Three planet gears in a truck's wheel hub sit on pins that the planet carrier holds at one end; this part holds their other ends and ties them back to the carrier. From the carrier's inner face, the gears and their washers take up 65 mm, and a part that doesn't turn begins at 82 mm. In the centre a ring on that part, 70 mm across, reaches up to 63 mm from the carrier's face. Carrier and cage go on together, over the sun gear that is already in place. The pins stand on a 156 mm circle and are 42 mm thick at the far end. The gears measure 92 mm over their teeth, the sun gear between them 80 mm, and the ring gear round them leaves 233 mm inside its teeth. At peak each pin brings 33 kN, all in the same turning direction. It runs in oil. 240 a year.

A loose end plate on spacers would rely on many joints, so I mill floor and posts from one C45 disc, 226 mm across and 80 mm high. That leaves 3.6 mm to the ring gear's teeth and 2 mm to the standing part.

Three 98 mm pockets clear the gears by 3 mm. They break out through the rim and into the 84 mm centre bore, where the gears meet ring and sun. What remains is a 15 mm floor with the pin bores, and three posts, 37 mm wide at the narrowest.

Two M16 screws a post come through the carrier into threads 30 mm deep. The pins load the cage with 3 × 33 kN × 78 mm = 7.7 kNm. Six screws at about 110 kN, with a friction of 0.15 on a 93 mm radius, hold 9.2 kNm. That takes clean, dry faces: oiled, at 0.10, they would hold only 6.1 kNm and could slip. So posts and carrier must be degreased where they meet, before they are screwed together. No dowels are needed: the three pins set the cage true before the screws are tightened.

CAD program (CadQuery, mm):

```python
"""Planet cage. A floor and three posts, screwed to the carrier; the three pins set it true before its screws are tightened. z = 0 is the floor's outer face; the posts meet the carrier's inner face at z = 80."""

import math
import cadquery as cq

OUTER_U = 400
CASE_END = 530
COVER_SPIGOT = 5
RETAINER_T = 43
MODULE = 4
SUN_Z = 18
PLANET_Z = 21
PLANETS = 3
RING_U = OUTER_U + RETAINER_T
CAGE_U, CAGE_D, CAGE_BORE, CAGE_FLOOR, CAGE_POCKET = RING_U + 2, 226, 84, 15, 98  # holds the inner ends of the planet pins
CAGE_H, CAGE_PCD, CAGE_SPREAD, CAGE_DRILL, CAGE_TAP = CASE_END - COVER_SPIGOT - CAGE_U, 186, 14, 14, 30
PIN_FOOT = 42
ORBIT_D = MODULE * (SUN_Z + PLANET_Z)


def ring(count, diameter, start=0.0):
    """Points evenly spaced on a circle."""
    return [(diameter / 2 * math.cos(a), diameter / 2 * math.sin(a)) for a in (math.radians(start + 360 * k / count) for k in range(count))]


def both(v):
    return (-v, v)


PLANET_HOLES = ring(PLANETS, ORBIT_D)
CAGE_HOLES = [p for a in both(CAGE_SPREAD) for p in ring(PLANETS, CAGE_PCD, 180 / PLANETS + a)]

result = (
    cq.Workplane("XY")
    .circle(CAGE_D / 2)
    .circle(CAGE_BORE / 2)
    .extrude(CAGE_H)
    .faces(">Z")
    .workplane(origin=(0, 0, CAGE_H))
    .pushPoints(PLANET_HOLES)
    .cboreHole(PIN_FOOT, CAGE_POCKET, CAGE_H - CAGE_FLOOR)
    .pushPoints(CAGE_HOLES)
    .cboreHole(CAGE_DRILL, 16, CAGE_TAP)
)
```
